- A crank swings a ball launcher's barrel from side to side; this piece on top of the barrel takes the crank pin's push.
- Datum: middle of its seat, a flat milled into the PVC barrel 23 mm above the barrel's axis; x forwards along the barrel. The barrel's outside is 26 mm from its axis here and narrows to 24 mm from x = 4 mm on.
- The barrel swings about an upright pivot at x = -24 mm, 15.7 degrees each way.
- Crank pin: 4 mm across, on a circle of 6.5 mm radius, centred over the datum when the barrel points straight. It ends 8.5 mm above the seat.
- The crank disc's underside is 14.5 mm above the seat.
- A fixed strap end, 7 mm in radius, surrounds the pivot.
- Load: a 10 N push at the muzzle, 138 mm from the pivot, at the end of the swing puts 60 N on the pin.
- 10 swings a minute; 500 pieces a year.

The pin's distance from the pivot varies between 17.5 and 30.5 mm, so it needs a slot along the barrel with 6.5 mm of travel each way. I mill the slot 4.1 mm wide, with 7.5 mm each way between its end centres, so the pin never reaches an end.

The body is turned from PVC, the barrel's own material, so solvent cement joins the two. At 13.5 mm high it stays 1 mm under the crank disc. The slot is 6.5 mm deep: the pin enters by 5 mm and clears the bottom by 1.5. At 60 N the bearing pressure is 60 / (4 x 5) = 3 MPa.

The foot is 24 mm across, for glue area, and the top narrows to 22 mm, which still closes the slot's ends. A plain round foot could be glued in at any angle. So its lowest 3.2 mm has a flat, 10 mm from the middle, which fits a D-shaped seat and lines the slot up with the barrel.

The model, in build123d:

```python
"""Tiller."""

from build123d import *

GROOVED_D = 4
LEAD_IN = 0.5
CRANK_THROW = 6.5
TILLER_D = 24
TILLER_TOP_D = 22
TILLER_H = 13.5
SLOT_W, SLOT_DEEP, SLOT_OVER = GROOVED_D + 0.1, 6.5, 1
TILLER_FLAT, TILLER_FOOT_H, TILLER_FOOT_R = 10, 3.2, 5.5  # the flat of its foot lines the slot up with the barrel


def half_section(points, axis=Axis.Z):
    """A sketch to revolve, from (along the axis, radius) corners."""
    with BuildSketch(Plane.XZ) as sketch:
        with BuildLine():
            Polyline([(r, a) if axis == Axis.Z else (a, r) for a, r in points], close=True)
        make_face()
    return sketch.sketch


def tiller_foot(play=0.0):
    """The tiller's foot, or its seat in the barrel."""
    with BuildSketch() as sketch:
        Circle(TILLER_D / 2 + play)
        with Locations((-TILLER_FLAT - play, 0)):
            Rectangle(TILLER_D, 2 * TILLER_D, align=(Align.MAX, Align.CENTER), mode=Mode.SUBTRACT)
        fillet(sketch.vertices().group_by(Axis.X)[0], TILLER_FOOT_R + play)
    return sketch.sketch


TILLER_OUTSIDE = [(0, TILLER_D / 2), (4, TILLER_D / 2), (TILLER_H - 4, TILLER_TOP_D / 2), (TILLER_H - LEAD_IN, TILLER_TOP_D / 2), (TILLER_H, TILLER_TOP_D / 2 - LEAD_IN)]


def tiller_slot():
    with BuildSketch() as sketch:
        SlotCenterToCenter(2 * (CRANK_THROW + SLOT_OVER), SLOT_W)
    return sketch.sketch


with BuildPart() as tiller:
    revolve(half_section([(0, 0), *TILLER_OUTSIDE, (TILLER_H, 0)]))
    extrude(Plane.XY.offset(TILLER_H) * tiller_slot(), -SLOT_DEEP, mode=Mode.SUBTRACT)
    with BuildSketch():
        Circle(TILLER_D)
        add(tiller_foot(), mode=Mode.SUBTRACT)
    extrude(amount=TILLER_FOOT_H, mode=Mode.SUBTRACT)

result = tiller.part
```
